The head of a reception robot is turned by a small motor through one pair of gears. If somebody twists the head by hand, the large gear must slip on its shaft before the motor's gearbox suffers. Design that gear.

Heights are from the shaft's collar, on which the stack stands:
- Shaft 30 mm across; the gear is not keyed to it.
- Below the gear's friction face, from the collar up: a 1 mm steel plate, a wave spring giving 100 N at 2.4 mm, and another 1 mm plate. All are 51.6 mm across, and both plates are keyed to the shaft.
- Above it: a keyed steel plate whose underside is at 8.1 mm.
- Brass pinion: 20 teeth, module 1, 20°, at 40 mm centre distance, with teeth from 2.4 to 7.4 mm. Ratio 3 to 1.
- The drive peaks at 1.0 N m; slip is wanted at about 1.2 N m, with a friction of 0.25.
- The gear is lowered into mesh from above.
- No lubrication; 3,000 a year.

A gear that must both mesh and rub dry on steel suits acetal, and at 3,000 a year it is moulded. The ratio gives 60 teeth. At slip they carry 1.2 / 0.030 = 40 N, or 40 / (5 × 1 × 0.42) = 19 MPa over the pinion's 5 mm.

The underside is hollow, 4.4 mm deep to the friction face, which holds plate, spring and plate. A 2.5 mm web closes it, and the rim under the teeth is 2.4 mm thick.

Raised rings, 0.6 mm high, stand on both sides of the web from a radius of 22.5 mm outward. They fix the friction radius at about 24 mm: 2 × 0.25 × 100 × 0.024 = 1.2 N m. The bore has 0.25 mm of play, so the wheel slips freely on the shaft.

The teeth are bevelled at their lower ends, where they enter the pinion. The sprue sits on the web, and its stub is drilled out so that it can't lift the upper plate off its ring.

The part in FreeCAD (millimetres):

```python
"""Neck wheel. Its hollow holds the clutch's spring, and a ring on each side of its web takes the friction; its teeth are bevelled where they enter the pinion's."""

import math
import FreeCAD as App
import Part
from FreeCAD import Vector

WALL = 2.5  # thickness of the web
GAP = 0.2  # the upper ring's outer side leans inward by this
SHEET_T = 1
MODULE = 1
WHEEL_TEETH = 60
BACKLASH = 0.2
SPRING_OD = 51.6
SPRING_H = 2.4
FRICTION_R = 22.5
FRICTION_H = 0.6
WHEEL_RIM = 2.4
WHEEL_PLAY = 0.25
WHEEL_GATE_R = 18.5
WHEEL_GATE_D = 3
WEB_Z = 2 * SHEET_T + SPRING_H + FRICTION_H  # the underside of the wheel's web
WHEEL_H = WEB_Z + WALL
SLEEVE_D = 30
EDGE = 0.5  # lead-in chamfers


def tan(degrees):
    return math.tan(math.radians(degrees))


def spline(points):
    curve = Part.BSplineCurve()
    curve.interpolate(points)
    return curve.toShape()


def gear_outline(teeth, phase=0):
    """Involute spur teeth of 20 degrees, the first at phase; each gear gives half of the backlash."""
    pitch, pressure = MODULE * teeth / 2, math.radians(20)
    base, root, tip = pitch * math.cos(pressure), pitch - 1.25 * MODULE, pitch + MODULE
    involute = lambda angle: math.tan(angle) - angle
    half = lambda r: (math.pi * MODULE - BACKLASH) / 4 / pitch + involute(pressure) - involute(math.acos(min(base / r, 1)))
    at = lambda r, angle: Vector(r * math.cos(angle), r * math.sin(angle), 0)
    radii, edges = [root + (tip - root) * k / 5 for k in range(6)], []
    for k in range(teeth):
        middle, step = math.radians(phase) + 2 * math.pi * k / teeth, 2 * math.pi / teeth
        rising, falling = [at(r, middle - half(r)) for r in radii], [at(r, middle + half(r)) for r in radii[::-1]]
        edges += [
            spline(rising),
            Part.LineSegment(rising[-1], falling[0]).toShape(),
            spline(falling),
            Part.LineSegment(falling[-1], at(root, middle + step - half(root))).toShape(),
        ]
    return Part.Face(Part.Wire(edges))


drilled = True

tip, rim = MODULE * (WHEEL_TEETH / 2 + 1), MODULE * (WHEEL_TEETH / 2 - 1.25) - WHEEL_RIM
bore, low, high = (SLEEVE_D + WHEEL_PLAY) / 2, WEB_Z - FRICTION_H, WHEEL_H + FRICTION_H
profile = [
    (rim + 0.1, 0), (tip - 1.5, 0), (tip + 0.5, 2 * tan(30)), (tip + 0.5, WHEEL_H),
    (SPRING_OD / 2, WHEEL_H), (SPRING_OD / 2 - GAP, high), (FRICTION_R, high), (FRICTION_R - FRICTION_H, WHEEL_H),
    (bore, WHEEL_H), (bore, WEB_Z + EDGE), (bore + EDGE, WEB_Z),
    (FRICTION_R - FRICTION_H, WEB_Z), (FRICTION_R, low), (rim, low),
]
points = [Vector(x, 0, z) for x, z in profile]
wheel = Part.Face(Part.makePolygon(points + points[:1])).revolve(Vector(0, 0, 0), Vector(0, 0, 1), 360)
wheel = wheel.common(gear_outline(WHEEL_TEETH, 180 / WHEEL_TEETH).extrude(Vector(0, 0, high + 1)))
if drilled:  # takes the sprue's stub away
    wheel = wheel.cut(Part.makeCylinder(WHEEL_GATE_D / 2, WALL, Vector(0, WHEEL_GATE_R, WEB_Z)))

result = wheel
Part.show(result)
```
